The arm turns a servo's rotation into pushrod travel on a small model jet. Heights are from the shoulder at the foot of the output's spline.

The spline has 20 straight serrations, 3.0 mm over the tips and 2.6 mm at the roots, and is 2.3 mm high. A 1.2 × 4 mm tapping screw with a 3.0 mm flange enters its end. The servo's cover stays below the shoulder everywhere.

The rod is 0.5 mm wire. The output turns 90° either way from the middle, and the two linkages need at least 4 and 6 mm of stroke each way. Nothing may sweep beyond 9 mm from the axis or stand higher than 5.3 mm, screw head included. The rod carries 1 N in flight and 5.5 N if the surface jams. The arm must not creep round on the spline. Make it for damp outdoor use, 300,000 a year.

The stroke is the hole's radius times the sine of the turn, so holes at 4.9 and 6.6 mm give the two linkages their 4 and 6 mm at 55° and 66°. A straight rod on top of the blade then still passes 0.9 mm or more beside the screw's flange. On one side it would run into the flange from 69° in the inner hole and from 75° in the outer, so the servo's travel must be set to 55° and 66°. Both holes are 0.6 mm for the 0.5 mm wire. The blade ends 8.1 mm from the axis.

A jam bends the blade most where it leaves the hub: 5.5 N × 3.85 mm = 21 N mm. At 3.2 mm wide and 1.0 mm thick the section modulus is 1.7 mm³, so the stress is about 12 MPa. Damp PA6 yields near 45, and its toughness suits hard landings.

The 5.5 mm hub has a serrated pocket 0.03 mm tighter than the spline, which takes out the play. A 0.8 mm web above it gives the screw's flange something to clamp. The hub's foot stays 0.1 mm clear of the shoulder.

It is injection-moulded, with the serrations formed by a core pin. A small pip opposite the blade carries the gate, away from the loaded side.

The part in CadQuery (millimetres):

```python
"""Arm, centred on the output's axis. Heights run from the servo's underside; the shoulder at the spline's foot lies at z = 18.7."""

import math
import cadquery as cq

DRAFT = 0.5
FIT = 0.05
BLEND_R = 0.6
LEAD_IN = 0.15
ARM_SCREW_CLEAR = 1.3
SPLINE_D, SPLINE_ROOT_D, SPLINE_TEETH, SPLINE_PRESS = 3.0, 2.6, 20, 0.03
ARM_FOOT, ARM_TOP, HUB_D, BLADE_W, BLADE_T, ARM_REACH = 18.8, 21.8, 5.5, 3.2, 1.0, 8.1
ARM_WEB = 0.8
PIP_D, PIP_OUT, ARM_EDGE_R = 1.2, 0.2, 0.2
ROD_HOLE, ROD_RADII = 0.6, (4.9, 6.6)  # for 0.5 pushrod wire


def polar(r, degrees):
    return (r * math.cos(math.radians(degrees)), r * math.sin(math.radians(degrees)))


def serrations(tip_d, root_d, count):
    flanks = ((root_d, -0.4), (tip_d, -0.1), (tip_d, 0.1), (root_d, 0.4))
    return [polar(d / 2, (k + part) * 360 / count) for k in range(count) for d, part in flanks]


def cone(d0, d1, z0, z1):
    """A cone on the axis, d0 wide at z0 and d1 wide at z1."""
    return cq.Workplane(obj=cq.Solid.makeCone(d0 / 2, d1 / 2, z1 - z0, cq.Vector(0, 0, z0)))


def on_hub(edge):
    c = edge.Center()
    return abs(math.hypot(c.x, c.y) - HUB_D / 2) < 0.01 and abs(c.y) > FIT


blade_z = ARM_TOP - BLADE_T
plane = cq.Workplane("XY", origin=(0, 0, blade_z))
blade = (
    plane.circle(HUB_D / 2).extrude(BLADE_T)
    .union(plane.center((BLADE_W / 2 - ARM_REACH) / 2, 0).slot2D(ARM_REACH + BLADE_W / 2, BLADE_W).extrude(BLADE_T))
    .union(plane.center(HUB_D / 2 + PIP_OUT - PIP_D / 2, 0).circle(PIP_D / 2).extrude(BLADE_T))
    .edges("|Z").filter(on_hub).fillet(BLEND_R)
    .faces(">Z").edges().fillet(ARM_EDGE_R)
)

foot_d = HUB_D - 2 * (blade_z - ARM_FOOT) * math.tan(math.radians(DRAFT))
hub = cone(foot_d, HUB_D, ARM_FOOT, blade_z).faces("<Z").edges().fillet(ARM_EDGE_R)

spline = (
    cq.Workplane("XY", origin=(0, 0, ARM_FOOT))
    .polyline(serrations(SPLINE_D - SPLINE_PRESS, SPLINE_ROOT_D - SPLINE_PRESS, SPLINE_TEETH)).close()
    .extrude(ARM_TOP - ARM_WEB - ARM_FOOT)
)
size = 2 * LEAD_IN
lead_in = cone(SPLINE_ROOT_D + 2 * size, SPLINE_ROOT_D - 0.1, ARM_FOOT, ARM_FOOT + size + 0.05)

result = (
    blade.union(hub)
    .cut(spline)
    .cut(lead_in)
    .copyWorkplane(cq.Workplane("XY", origin=(0, 0, ARM_TOP)))
    .pushPoints([(0, 0)]).hole(ARM_SCREW_CLEAR)
    .pushPoints([(-r, 0) for r in ROD_RADII]).hole(ROD_HOLE)
)
```
